This gear sits on a gearmotor's shaft and turns three larger gears at once, which drive the lifting screws of a robot's deck. Heights are measured down from the gearmotor's face.

- Mating gears: 83 teeth, module 2, 20 degrees, 7075 aluminium, with axes 116 mm from the motor's. Their teeth lie from 16 to 26 mm down.
- Shaft: 14 mm, ending 30 mm down, with a 5 mm key, a shoulder 4 mm down and an M5 thread in its end.
- A mounting plate fills the first 12 mm, with a 50 mm hole round the shaft.
- Torque: 1.4 N m rated and 2.1 N m at peak, at 300 rpm, in both directions and for a few seconds at a time.
- It must not work loose, as it holds the deck up.
- 60 a year.

The centre distance fixes the teeth: 2 × 116/2 - 83 = 33. At peak the whole tooth force is 2.1/0.033 = 64 N, shared by three gears, so strength decides nothing. The pinion meets three gears in every turn, so I make it of C45 steel, blackened and unhardened.

The toothed part runs from 15 to 30.5 mm down. It covers the mating teeth on both sides and stays 3 mm below the mounting plate. Above it a 26 mm hub passes up through the plate's hole and seats on the shaft's shoulder.

The lower face ends 0.5 mm past the shaft's end. A washer and screw in the shaft therefore clamp the pinion itself against the shoulder, and the key carries the torque. As the torque reverses, the screw is set with medium thread lock. The keyway is broached through. Each tooth is thinned by 0.15 mm for backlash.

The part in FreeCAD (millimetres):

```python
"""Lift pinion. z is the height above the ground; the gearmotor's face lies at z = 216 and looks down."""

import math
import FreeCAD as App
import Part
from FreeCAD import Vector

MOTOR_KEYWAY = (5, 9.3)
MOTOR_SHAFT_D = 14
MOTOR_SHAFT_L = 30
MOTOR_SHOULDER = 4
PLATE_T = 12
MODULE = 2
PINION_TEETH = 33
BACKLASH = 0.15
LIFT_BASE_Z = 204
LIFT_TOP = LIFT_BASE_Z + PLATE_T
PINION_Z, PINION_T, PINION_TOP = LIFT_TOP - MOTOR_SHAFT_L - 0.5, 15.5, LIFT_TOP - MOTOR_SHOULDER


def polar(r, angle):
    return Vector(r * math.cos(math.radians(angle)), r * math.sin(math.radians(angle)), 0)


def section(*corners):
    """Half section of a turned piece. Corners are (diameter, z), or (diameter, z, chamfer)."""
    points = []
    for k, corner in enumerate(corners):
        here = Vector(corner[0] / 2, 0, corner[1])
        beside = [Vector(c[0] / 2, 0, c[1]) for c in (corners[k - 1], corners[(k + 1) % len(corners)])]
        points += [here + (p - here).normalize() * corner[2] for p in beside] if len(corner) > 2 else [here]
    return Part.Face(Part.makePolygon(points + [points[0]]))


def gear_gaps(teeth):
    """What the hob takes from round involute teeth of 20 degrees; one tooth lies on +x."""
    pitch_r = MODULE * teeth / 2
    base_r, tip_r, root_r = pitch_r * math.cos(math.radians(20)), pitch_r + MODULE, pitch_r - 1.25 * MODULE

    def half(r):
        involute = lambda a: math.tan(a) - a
        return math.degrees((math.pi * MODULE / 2 - BACKLASH) / (2 * pitch_r) + involute(math.radians(20)) - involute(math.acos(min(base_r / r, 1))))

    radii = [root_r + (tip_r + 0.2 - root_r) * k / 4 for k in range(5)]
    step = 360 / teeth
    flank, opposite = Part.BSplineCurve(), Part.BSplineCurve()
    flank.interpolate([polar(r, half(r)) for r in radii])
    opposite.interpolate([polar(r, step - half(r)) for r in radii])
    outside = Part.LineSegment(polar(radii[-1], half(radii[-1])), polar(radii[-1], step - half(radii[-1])))
    root = Part.Arc(polar(root_r, half(root_r)), polar(root_r, step / 2), polar(root_r, step - half(root_r)))
    gap = Part.Face(Part.Wire([c.toShape() for c in (flank, outside, opposite, root)]))
    return [gap.rotated(Vector(0, 0, 0), Vector(0, 0, 1), k * step) for k in range(teeth)]


def keyway(width, reach, z0, z1):
    """DIN 6885 keyway in a hub, toward +x."""
    return Part.makeBox(reach, width, z1 - z0, Vector(0, -width / 2, z0))


def pinion_section():
    tip, top = MODULE * (PINION_TEETH + 2), PINION_Z + PINION_T
    return section((MOTOR_SHAFT_D, PINION_Z, 0.5), (tip, PINION_Z), (tip, top), (26, top), (26, PINION_TOP, 0.5), (MOTOR_SHAFT_D, PINION_TOP, 0.5))


pinion = pinion_section().revolve(Vector(0, 0, 0), Vector(0, 0, 1), 360)
# The seam of the turned blank lies in a tooth gap and in the keyway
pinion = pinion.rotated(Vector(0, 0, 0), Vector(0, 0, 1), 180 / PINION_TEETH)
gaps = [g.translated(Vector(0, 0, PINION_Z)).extrude(Vector(0, 0, PINION_T)) for g in gear_gaps(PINION_TEETH)]
pinion = pinion.cut(gaps)
pinion = pinion.cut(keyway(*MOTOR_KEYWAY, PINION_Z, PINION_TOP))

result = pinion
Part.show(result)
```
